We need the removable end cover of an air cylinder, 150 mm bore, working at up to 7 bar. Depths are from the housing's top face.

The housing has a seat 180 mm across and 12 mm deep, with eight M6 threads on a 165 mm circle, the first at 22.5° from the side axis. Below the seat is the bore, with a lead-in that narrows from 152 mm across at the seat to the bore's 150 mm at 15 mm. A 2 mm air hole enters through the bore's wall at 28 mm.

The piston, 149.4 mm across, must be stopped with its top face at 30 mm, and air must still reach that face. A nut 28 mm across its corners, and the stem's end, stand up to 14 mm above the piston. Nothing may project above the housing. The cover sees 12.4 kN from the air, or 11.8 kN from the piston landing on it. It comes off at service; 50 a year.

The cover works in three steps, all turned from one piece of 6061-T6 and then hard anodised.

- The rim, 179.8 mm across and 12 mm thick, fills the housing's seat. Eight M6 screws share 12.4 kN, 1.55 kN each, or 77 MPa. Their heads sit in counterbores 6.5 mm deep, so nothing stands above the housing.
- A 149.9 mm spigot runs down to 25 mm and centres the cover. It carries an O-ring in a 6 mm groove, so the cover seals on the bore and not on the screwed face. A small chamfer helps it in.
- A 110 mm boss reaches 30 mm and stops the piston. Around it a ring of space 5 mm high stays open, level with the air hole at 28 mm, so air can always push the piston back down.

A recess in the boss, 40 mm across and 16 mm deep, clears the nut and the stem's end. Above it 14 mm of metal remain.

Two M6 threads go through the rim, on the 165 mm circle at 0° and 180° from the side axis, midway between screws, to take the cover off at service. Without them it lies flush in its seat, gripped by its O-ring, with nothing to pull it by, and blowing it out with air could hurt someone. With the air vented and all eight screws out, two M6 x 20 screws turned into these threads push on the seat and lift the cover 8 mm, which frees the O-ring from the bore.

The model, in build123d:

```python
"""Cylinder top."""

from math import cos, radians, sin
from build123d import *

CLEAR = {5: 5.8, 6: 6.6, 8: 9, 10: 11, 12: 13.5}
GROOVE = 6
CYLINDER_H = 450
FLOOR_H = 259
PISTON_BORE = 150
STROKE = 124
COLLAR_H = 5
PISTON_GROOVE_D = 140.8
PISTON_T = 32
LID_D = 180
LID_T = 12
LID_SPIGOT = 13
LID_CIRCLE = 165
LID_SCREWS = 8
LID_PLAY, LID_SINK, LID_SINK_D, BUFFER_D, NUT_ROOM_D, NUT_ROOM_H = 0.1, 6.5, 11, 110, 40, 16
PISTON_H = FLOOR_H + COLLAR_H  # the piston's underside at the bottom of its stroke, measured up from the housing's foot
LID_H = CYLINDER_H - PISTON_H - PISTON_T - STROKE


def polar(start, length, angle):
    return start[0] + length * cos(radians(angle)), start[1] + length * sin(radians(angle))


LID_HOLES = [polar((0, 0), LID_CIRCLE / 2, (i + 0.5) * 360 / LID_SCREWS) for i in range(LID_SCREWS)]
JACK_HOLES = [(-LID_CIRCLE / 2, 0), (LID_CIRCLE / 2, 0)]  # M6 threads: screws in them push on the seat and lift the cover
DOWN = (Align.CENTER, Align.CENTER, Align.MAX)


def tube(outer, inner, z, height):
    with BuildPart() as p:
        with BuildSketch(Plane.XY.offset(z)):
            Circle(outer / 2)
            Circle(inner / 2, mode=Mode.SUBTRACT)
        extrude(amount=height)
    return p.part


def groove(outer, inner, middle, width):
    add(tube(outer, inner, middle - width / 2, width), mode=Mode.SUBTRACT)


def blind(d, depth):
    Cylinder(d / 2, depth, align=DOWN, mode=Mode.SUBTRACT)


def rim(p, d, *heights):
    """The round edges of one diameter at the given heights."""
    return [e for e in p.edges().filter_by(GeomType.CIRCLE)
            if abs(2 * e.radius - d) < 0.001 and any(abs(e.arc_center.Z - z) < 0.001 for z in heights)]


with BuildPart() as p:
    Cylinder(LID_D / 2 - LID_PLAY, LID_T, align=DOWN)
    Cylinder((PISTON_BORE - LID_PLAY) / 2, LID_T + LID_SPIGOT, align=DOWN)
    Cylinder(BUFFER_D / 2, LID_H, align=DOWN)  # stops the piston short of the air port
    chamfer(rim(p, PISTON_BORE - LID_PLAY, -LID_T - LID_SPIGOT), 0.5)
    groove(PISTON_BORE, PISTON_GROOVE_D, -LID_T - GROOVE, GROOVE)
    with Locations((0, 0, NUT_ROOM_H - LID_H)):
        blind(NUT_ROOM_D, NUT_ROOM_H)
    with Locations(LID_HOLES):
        CounterBoreHole(CLEAR[6] / 2, LID_SINK_D / 2, LID_SINK)
    with Locations(JACK_HOLES):
        Hole(6 / 2)

result = p.part
```
